- Fixes one suction cup to a gripper's arm and joins it to its air elbow. Datum: the arm's upper face, at the centre of its hole.
- Arm: aluminium strip, 24 mm wide and 4 mm thick, with a 10.2 mm hole.
- From below: the cup's G1/8 stud, 9.5 mm long, with a 14 mm hexagon that bears under the arm.
- From above: a push-in elbow with a G1/8 stud 5.5 mm long, under a 13 mm hexagon.
- The cup pulls with 27 N. Vacuum passes from stud to stud and may not leak.
- 4,000 a year.

A threaded bush does both jobs: it acts as the nut that clamps the cup to the arm, and as the coupling between two fittings. One G1/8 thread runs right through, and thread sealant makes it tight.

The cup's stud enters 9.5 − 4 = 5.5 mm and the elbow another 5.5 mm. A height of 12 mm leaves 1 mm between them, so neither stud stops the other. A bush that is round all over gives a spanner no hold: it can turn along with the cup or the elbow, and neither can be surely tightened or changed by itself. So the 18 mm neck has two flats for a 16 mm spanner, milled by a driven tool. They are 7 mm high and 15.9 mm apart, and leave 3.1 mm of wall round the thread.

The foot is 28 mm across and 5 mm thick, wider than the 24 mm arm, and bears on its full width. Above it the bush steps down to 18 mm, which keeps 4 mm of wall round the thread beside the flats. After its 1 mm chamfer the top is still 16 mm wide, enough for the elbow's hexagon, 15 mm over its corners. The pull of 27 N is trivial, so 6061 bar is turned and milled in one chucking, tapped and anodised.

The model, in build123d:

```python
"""Cup holder."""

from functools import cache
from math import hypot
from build123d import *

G18 = 9.73
CUP_HOLDER = (28, 12)
HOLDER_FLATS = 15.9  # across the neck, for a 16 mm spanner


def broken(corners):
    """Corners (radius, z) of a closed outline; a third number chamfers that corner."""
    points = []
    for k, (r, z, *size) in enumerate(corners):
        if not size:
            points.append((r, z))
            continue
        for other in (corners[k - 1], corners[(k + 1) % len(corners)]):
            share = size[0] / hypot(other[0] - r, other[1] - z)
            points.append((r + (other[0] - r) * share, z + (other[1] - z) * share))
    return points


def half_section(corners):
    with BuildSketch(Plane.XZ) as half:
        with BuildLine():
            Polyline(*broken(corners), close=True)
        make_face()
    return half.sketch


def holder_section():
    radius, height = CUP_HOLDER[0] / 2, CUP_HOLDER[1]
    return [(G18 / 2, 0), (radius, 0), (radius, 5, 1), (radius - 5, 5), (radius - 5, height, 1), (G18 / 2, height)]


@cache
def make_cup_holder():
    with BuildPart() as holder:
        revolve(half_section(holder_section()), Axis.Z)
        with Locations((0, 0, 5)), GridLocations(0, HOLDER_FLATS + 10, 1, 2):  # two flats, from the foot up
            Box(20, 10, 10, align=(Align.CENTER, Align.CENTER, Align.MIN), mode=Mode.SUBTRACT)
    return holder.part


result = make_cup_holder()
```
